This shell is the left upper arm of a heated, walking manikin; it must follow the skin of a size 50 body, 112 mm deep at the shoulder and 88 mm at the elbow, less 0.8 mm for a heater wound over it, and it has to house a cut-out of 8 × 20 × 4 mm under that heater, at the back 110 mm below the shoulder axis. From a point on that axis 242 mm left of the body's middle, a bearing hub 58 mm in diameter reaches from 71 to 27 mm inboard, with M5 threads at front and back 50 mm inboard, and the trunk's flat side lies at 74 mm; the elbow axis is 262 mm below, with a ball of 39 mm radius round it and a 44 mm ring from 53 to 79 mm above it, tapped M5 at both sides 72 mm above it. A bolt along the elbow axis, 20 mm thick over its washers and springs, reaches 45 mm inboard and 61 mm outboard. Three leads come in through the hub, and two of them go on through the ring. The elbow bends 90° forward and passes on up to 10 N m; two shells are needed a year.

The brief asks for a body shape, two precise seats and a pocket in one piece, twice a year. Sintered PA12 gives all that without a mould.

The wall is 4.2 mm, which makes 5 mm with the heater. Toward the trunk the arm is cut flat at 72 mm, 2 mm clear of it. Round the hub the nylon is left solid, since the whole arm hangs there; the seat is 58.4 mm wide, with a shoulder at its end and a way on for the leads.

At the elbow a cup of 39.8 mm radius clears the ball, and a 44.4 mm bore takes the ring. A notch of 16 mm radius at each side clears the bolt. The front edge is cut back at 46°; with the same cut on the forearm's side, the joint can fold through 90°.

The cut-out's pocket keeps a floor of 2.5 mm, with a 3.6 mm hole for the zone's lead. Screw heads are countersunk, to lie under clothing.

The part in FreeCAD (millimetres):

```python
"""Left upper arm."""

import math

import FreeCAD as App
import Part
from FreeCAD import Vector

HUB_L, HUB_LIP, HUB_SPACER = 44, 3, 12
BEARING_W = 12
SHOULDER = dict(seat=42, hub=58, x=171, screw_r=52, screws=(0, 180))  # bearing 6004
ARM_X, UPPER_ARM_L, ARMPIT_X = 242, 262, 168
WALL = 5
GAP = 2
SEAT_PLAY = 0.4
RING_H = 26
RING_WALL = 7
RING_SCREW_Z = 19
SMALL_RING_D = 44
ELBOW = dict(shank=53, ball=39, ring=SMALL_RING_D, clear=(46, 1))  # clear: the skin's cut before and behind the axis
UPPER_ARM = [(-268, -44, 44, -44, 44, 2, 0), (-235, -45, 43, -45, 45, 2, 0), (-195, -53, 39, -49, 48, 2.1, 0), (-150, -62, 33, -53, 52, 2.2, 0),
             (-100, -69, 26, -55, 54, 2.2, 0), (-50, -86, 17, -57, 57, 2.3, 0), (0, -100, 3, -56, 56, 2.4, 0), (24, -106, -9, -50, 50, 2.3, 0),
             (40, -106, -25, -39, 39, 2.2, 0), (49, -102, -43, -25, 25, 2.1, 0), (53, -88, -62, -10, 10, 2, 0)]
COAT = 0.8
ZONE = (UPPER_ARM, -110, 90)  # rows, height and side of the cut-out
CUT_OUT, CUT_OUT_POCKET, PAD, PAD_FLOOR, BED = (8, 20, 4), (9, 28), (14, 34), 2.5, 1  # BED: resin between a part and the winding over it
ZONE_LEAD_Y, ZONE_LEAD_HOLE = 11.5, 3.6
X = Vector(1, 0, 0)
Z = Vector(0, 0, 1)


def sin(degrees):
    return math.sin(math.radians(degrees))


def cos(degrees):
    return math.cos(math.radians(degrees))


def tan(degrees):
    return math.tan(math.radians(degrees))


def block(xs, ys, zs):
    low, high = zip(xs, ys, zs)
    return Part.makeBox(*(b - a for a, b in zip(low, high)), Vector(*low))


def level(rows, z):
    """The row at z, on curves that pass through the given rows and never overshoot them."""
    z = min(max(z, rows[0][0]), rows[-1][0])
    k = min(sum(r[0] <= z for r in rows) - 1, len(rows) - 2)
    a, b = rows[k], rows[k + 1]
    h, t = b[0] - a[0], (z - a[0]) / (b[0] - a[0])

    def slope(i, c):
        rates = [(rows[j + 1][c] - rows[j][c]) / (rows[j + 1][0] - rows[j][0]) for j in (i - 1, i) if 0 <= j < len(rows) - 1]
        p, q = rates[0], rates[-1]
        return 2 * p * q / (p + q) if p * q > 0 else 0

    return [(1 + 2 * t) * (1 - t) ** 2 * a[c] + t * (1 - t) ** 2 * h * slope(k, c) + t * t * (3 - 2 * t) * b[c] + t * t * (t - 1) * h * slope(k + 1, c) for c in range(1, 7)]


def inset(rows, z, wall):
    """The row at z, a wall's thickness inside the skin."""
    near = [(level(rows, z + wall * sin(a)), wall * cos(a)) for a in range(-90, 91, 15)]
    return [(min if c % 2 else max)(row[c] + (-w if c % 2 else w) for row, w in near) for c in range(4)] + level(rows, z)[4:]


def spot(row, z, angle):
    """The point of a row's outline at an angle from +x."""
    x0, x1, y0, y1, n, narrow = row
    r = (abs(cos(angle)) ** n + abs(sin(angle)) ** n) ** (-1 / n)
    out = Vector((x1 - x0) / 2 * r * cos(angle) * (1 - narrow * min(r * sin(angle), 0) ** 2), (y1 - y0) / 2 * r * sin(angle), 0)
    return Vector((x0 + x1) / 2, (y0 + y1) / 2, z) + out


def spline(points, start, end):
    """A cubic curve through points one unit of parameter apart, with the given derivatives at its ends."""
    last = len(points) - 1
    factors, ways = [0], [start]
    for i in range(1, last):
        factors.append(1 / (4 - factors[-1]))
        ways.append(((points[i + 1] - points[i - 1]) * 3 - ways[-1]) * factors[-1])
    ways.append(end)
    for i in range(last - 1, 0, -1):
        ways[i] = ways[i] - ways[i + 1] * factors[i]
    poles = [points[0], points[0] + start * (1 / 3)]
    poles += [points[i] * 2 - points[i + 1] + (ways[i] * 2 + ways[i + 1]) * (1 / 3) for i in range(1, last)]
    poles += [points[-1] - end * (1 / 3), points[-1]]
    curve = Part.BSplineCurve()
    curve.buildFromPolesMultsKnots(poles, [4] + [1] * (last - 1) + [4], [float(i) for i in range(last + 1)], False, 3)
    return curve.toShape()


def skin(rows, z0, z1, wall, step=14, points=24, seam=45):
    """A smooth solid through the rows from z0 to z1, inside a wall."""
    fine = [(z, inset(rows, z, wall)) for z in (z0 + (z1 - z0) * k / 300 for k in range(301))]
    run = [0]
    for a, b in zip(fine, fine[1:]):
        run.append(run[-1] + math.hypot(b[0] - a[0], max(abs(v - u) for u, v in zip(a[1][:4], b[1][:4]))))
    count, sections = max(round(run[-1] / step), 5), []
    seam = points * seam // 360
    for k in range(count + 1):
        way = run[-1] * k / count
        i = min(sum(r <= way for r in run) - 1, 299)
        z = fine[i][0] + (fine[i + 1][0] - fine[i][0]) * (way - run[i]) / (run[i + 1] - run[i])
        row, arcs = inset(rows, z, wall), []

        def at(j):
            return spot(row, z, 360 * j / points)

        for j0, j1 in ((seam, points // 2 - seam), (points // 2 - seam, points + seam)):  # the back, and round the front
            start, end = [(at(j + 0.05) - at(j - 0.05)) * 10 for j in (j0, j1)]
            arcs.append(spline([at(j) for j in range(j0, j1 + 1)], start, end))
        sections.append(Part.Wire(arcs))
    return Part.makeLoft(sections, True, False, False, 8)


def radial(angle):
    return Vector(cos(angle), sin(angle), 0)


def shell_screws(rows, z, angles, ring_d, bite=5.5):
    """The countersunk M5 screws through a shell into a ring: top of the head, way out and length."""
    screws = []
    for a in angles:
        reach = min((spot(level(rows, h), h, a) - Vector(0, 0, h)).dot(radial(a)) for h in (z - 6, z, z + 6)) - 0.6
        reach = min(reach, ring_d / 2 + 24)
        length = next(n for n in (12, 16, 20, 25, 30) if n > reach - ring_d / 2 + bite)
        screws.append((Vector(0, 0, z) + radial(a) * reach, radial(a), length))
    return screws


def countersink(screws):
    holes = []
    for at, out, length in screws:
        corners = [(0, -length), (2.75, -length), (2.75, -3), (5.75, 0), (5.75, 90), (0, 90), (0, -length)]
        section = Part.Face(Part.makePolygon([Vector(r, 0, z) for r, z in corners]))
        hole = section.revolve(Vector(0, 0, 0), Z, 360)
        hole.Placement = App.Placement(at + out * 0.15, App.Rotation(Z, out))
        holes.append(hole)
    return holes


def under_winding(rows, z, angle, high, span):
    """The floor of a pocket for a part that lies under the winding. Its z axis points out; its y axis follows the skin over the span."""

    def at(a, h):
        return spot(inset(rows, h, COAT), h, a)

    across = at(angle + 1, z) - at(angle - 1, z)
    along = at(angle, z + span / 2) - at(angle, z - span / 2)
    turn = App.Rotation(across, along, across.cross(along), "ZXY")
    return App.Placement(at(angle, z), turn) * App.Placement(Vector(0, 0, -BED - high), App.Rotation())


PAD_PLACE = under_winding(*ZONE, CUT_OUT[2], CUT_OUT[1])  # the seat of the zone's cut-out


def pocket(size, z=0):
    box = Part.makeBox(size[0], size[1], 12, Vector(-size[0] / 2, -size[1] / 2, z))
    box.Placement = PAD_PLACE
    return box


def cut_out_pocket():
    """The pocket into which the cut-out is set from outside, with a hole for the zone's lead."""
    lead = Part.makeCylinder(ZONE_LEAD_HOLE / 2, 2 * PAD_FLOOR, Vector(0, ZONE_LEAD_Y, -2 * PAD_FLOOR))
    lead.Placement = PAD_PLACE
    return [pocket(CUT_OUT_POCKET), lead]


AT_ELBOW = Vector(0, 0, -UPPER_ARM_L)
SIDES = (0, 180)
HUB_MIDDLE = HUB_LIP + BEARING_W + HUB_SPACER / 2


def hub_screws(size, limb_x):
    """The screws that hold a limb on its hub; their angles are taken from the front."""
    ways = [Vector(0, -cos(a), sin(a)) for a in size["screws"]]
    return [(X * (size["x"] + HUB_MIDDLE - limb_x) + out * size["screw_r"], out, 30) for out in ways]


def wedge(hinge):
    """All that lies below the cut at which a shell ends beside a hinge."""
    front, back = hinge["clear"]
    corners = [(-90, 90 * tan(front)), (0, 0), (90, 90 * tan(back)), (90, -30), (-90, -30), (-90, 90 * tan(front))]
    return Part.Face(Part.makePolygon([Vector(-90, y, z) for y, z in corners])).extrude(X * 180)


def socket(hinge, at):
    """The end of a shell that holds a hinge's tongue: a cup for the ball, and a seat for the ring."""
    seat = Part.makeCylinder((hinge["ring"] + SEAT_PLAY) / 2, hinge["shank"] + RING_H, at)
    seat.rotate(at, Z, 45)
    return [
        wedge(hinge).translated(at),
        Part.makeCylinder(16, 200, at + X * 100, X * -1),
        seat,
        Part.makeCylinder(hinge["ring"] / 2 - RING_WALL, hinge["shank"] + RING_H + 9, at),
        Part.makeSphere(hinge["ball"] + 0.8, at, X * -1),
    ]


def hub_seat(size, limb_x, face_x):
    """The bore for a bearing hub, open toward the trunk, with a shoulder and a way on for the leads."""
    end = X * (size["x"] + HUB_L - limb_x)
    return [
        Part.makeCylinder((size["hub"] + SEAT_PLAY) / 2, 120, end, X * -1),
        Part.makeCylinder(size["seat"] / 2, 6, end, X),
        Part.makeCone(size["hub"] / 2 + 1.2, size["hub"] / 2, 1.2, X * (face_x - limb_x), X),
    ] + countersink(hub_screws(size, limb_x))


ARM_FACE = ARMPIT_X + GAP - ARM_X


def upper_arm_cuts():
    screws = shell_screws(UPPER_ARM, ELBOW["shank"] + RING_SCREW_Z - UPPER_ARM_L, SIDES, SMALL_RING_D)
    return [
        block((-150, ARM_FACE), (-80, 80), (-300, 80)),
        *hub_seat(SHOULDER, ARM_X, ARMPIT_X + GAP),
        *socket(ELBOW, AT_ELBOW),
        *countersink(screws),
    ]


def make_left_upper_arm():
    room = skin(UPPER_ARM, ELBOW["shank"] + RING_H + 4 - UPPER_ARM_L, 30, WALL)
    room = room.cut(block((-150, ARM_FACE + WALL), (-80, 80), (-300, 80)))
    room = room.cut(block((-150, SHOULDER["x"] + HUB_L + 3 - ARM_X), (-80, 80), (-36, 80)))
    room = room.cut(pocket(PAD, -PAD_FLOOR))  # keeps out of the room the floor of the cut-out's pocket
    arm = skin(UPPER_ARM, UPPER_ARM[0][0], UPPER_ARM[-1][0] - COAT, COAT, step=11)
    for tool in [room, *upper_arm_cuts(), *cut_out_pocket()]:
        arm = arm.cut(tool)
    return arm.removeSplitter()


result = make_left_upper_arm()
Part.show(result)
```
